- Pads a patient's foot on the hard footplate of an ankle therapy machine.
- It is glued to a flat plastic floor, 277 mm long and 100 mm wide. Datum: the floor's outer heel end.
- Round the heel stands a wall, 3 mm thick, that leaves 94 mm of width inside. It ends 98 mm from the datum.
- The floor's corners have radii of 36 mm at the heel and 38 mm at the toes.
- The footplate's slide puts the bare floor 83 to 116 mm below the machine's ankle axis. With the pad in place, ankles 75 to 105 mm high must reach that axis.
- Left and right feet use the same pad.
- It takes a push of 154 N at the ball of the foot.
- 150 a year, plus spares.

Thickness comes first, because it sets the ankle's height. With 10 mm of foam the slide serves ankles 73 to 106 mm high, which covers the range asked for. The pad is flat from heel to toe, so a spare can be laid on top for a still lower ankle.

A flat pad can be cut from sheet with one cheap knife, and a symmetrical outline serves both feet. At the toes it stops 1 mm inside the floor's edge, so no foam overhangs to be rubbed off. At the heel it stays 5 mm inside, which leaves 2 mm to the wall: it drops in without buckling. This narrower part, 90 mm wide, runs on to 154 mm from the datum, where the outline steps out to 98 mm.

How far the foam gives under 154 N moves the ankle off the axis, so its firmness is to be tested.

CAD program (CadQuery, mm):

```python
"""Cushion. y runs toward the toes, and y = 0 lies 37 mm from the datum; z = 0 is the underside."""

import cadquery as cq

SOLE_W = 100
SOLE_ENDS = (-37, 240)
SOLE_RADII = (36, 38)
CUP_WALL = 3
CUSHION_T, CUSHION_STEP = 10, 117  # flat from heel to toe; the footplate's slide suits ankles 73 to 106 high, and lower ones lie on one or two spare cushions


def sole_outline(inset):
    return (
        cq.Sketch()
        .push([(0, sum(SOLE_ENDS) / 2)])
        .rect(SOLE_W - 2 * inset, SOLE_ENDS[1] - SOLE_ENDS[0] - 2 * inset)
        .reset()
        .vertices("<Y")
        .fillet(SOLE_RADII[0] - inset)
        .reset()
        .vertices(">Y")
        .fillet(SOLE_RADII[1] - inset)
        .reset()
    )


heel = cq.Workplane("XY").rect(2 * SOLE_W, 2 * CUSHION_STEP).extrude(CUSHION_T)

cushion = (
    cq.Workplane("XY")
    .placeSketch(sole_outline(1))
    .extrude(CUSHION_T)
    .cut(heel)
    .union(cq.Workplane("XY").placeSketch(sole_outline(CUP_WALL + 2)).extrude(CUSHION_T))
)

result = cushion
```
